- The pull handle of a garden cart, for one gloved hand 100 mm wide. The hand should be 700 to 800 mm from the pivot.
- Datum: the pivot's axis, crosswise, 275 mm above the ground.
- A 14 mm steel sleeve, 36.8 mm long, crosses the handle on this axis and is welded in.
- The fork round it is 40 mm wide inside, and its back is 31 mm from the axis. The handle swings from the ground up to parked, and past it.
- Parked upright, it must lean towards the cart. Friction at the pivot holds 2.7 N m.
- The cart's front wall is 161 mm behind the axis, and its top 265 mm above it.
- Load: a 350 N tug, anywhere along the grip.
- Any open end is closed by a plug, which needs 9 mm of depth.
- Stored outdoors. Welding time is scarce. 30,000 a year.

Because welding is scarce, the shaft and the grip loop are one bent tube. The loop's free end stops short of the neck, so nothing has to be welded shut. All the pull then runs through one side of the loop.

With the hand at the far end of the grip, that side is 150 mm off the line of pull: 350 x 0.15 = 52 N m. A 19 x 1.6 tube (351 mm³) sees about 150 MPa, under half the yield of its S355.

All bends have a 40 mm radius, so one bending tool does them. The loop's top keeps 110 mm straight for the hand, about 760 mm from the pivot. Parked, the shaft leans back 20.5 degrees and its weight makes 0.9 N m, well within the friction.

The tube runs 18 mm below the pivot. That leaves room for the plug under the 14.2 mm cross hole and still clears the fork's back. Black powder coat finishes it.

The part in FreeCAD (millimetres):

```python
"""Handle."""

from math import cos, radians, sin, tan

import FreeCAD as App
import Part
from FreeCAD import Vector

HANDLE_D, HANDLE_T, HANDLE_BEND, HEEL = 19, 1.6, 40, 18
FOOT_L, FOOT_LEAN, SHAFT_L, SHAFT_LEAN = 147, -2.5, 438, 20.5
LOOP_H, LOOP_FLARE, LOOP_GAP = 188, 35, 32
SLEEVE_HOLE = 14.2


def handle_path():
    """From the heel under the pivot, up the shaft and round the loop."""
    foot, shaft = (Vector(sin(radians(lean)), 0, cos(radians(lean))) for lean in (FOOT_LEAN, SHAFT_LEAN))
    left, right = (shaft + Vector(0, s * tan(radians(LOOP_FLARE)), 0) for s in (1, -1))
    neck = foot * FOOT_L + shaft * SHAFT_L
    return [foot * -HEEL, foot * FOOT_L, neck, neck + left * LOOP_H, neck + right * LOOP_H, neck + right * LOOP_GAP]


def bent_wire(points, radius):
    """A wire through the points, with an arc at each corner."""
    edges = []
    start = points[0]
    for before, corner, after in zip(points, points[1:], points[2:]):
        along = (corner - before).normalize()
        onward = (after - corner).normalize()
        half = along.getAngle(onward) / 2
        setback = radius * tan(half)
        arc_start = corner - along * setback
        arc_mid = corner + (onward - along).normalize() * (radius / cos(half) - radius)
        arc_end = corner + onward * setback
        edges.append(Part.LineSegment(start, arc_start).toShape())
        edges.append(Part.Arc(arc_start, arc_mid, arc_end).toShape())
        start = arc_end
    edges.append(Part.LineSegment(start, points[-1]).toShape())
    return Part.Wire(edges)


points = handle_path()
path = bent_wire(points, HANDLE_BEND)
outer, inner = (
    path.makePipeShell([Part.Wire(Part.makeCircle(r, points[0], points[1] - points[0]))], True, False, 1)
    for r in (HANDLE_D / 2, HANDLE_D / 2 - HANDLE_T)
)
tube = outer.cut(inner)
sleeve_hole = Part.makeCylinder(SLEEVE_HOLE / 2, 2 * HANDLE_D, Vector(0, -HANDLE_D, 0), Vector(0, 1, 0))
handle = tube.cut(sleeve_hole)

result = handle
Part.show(result)
```
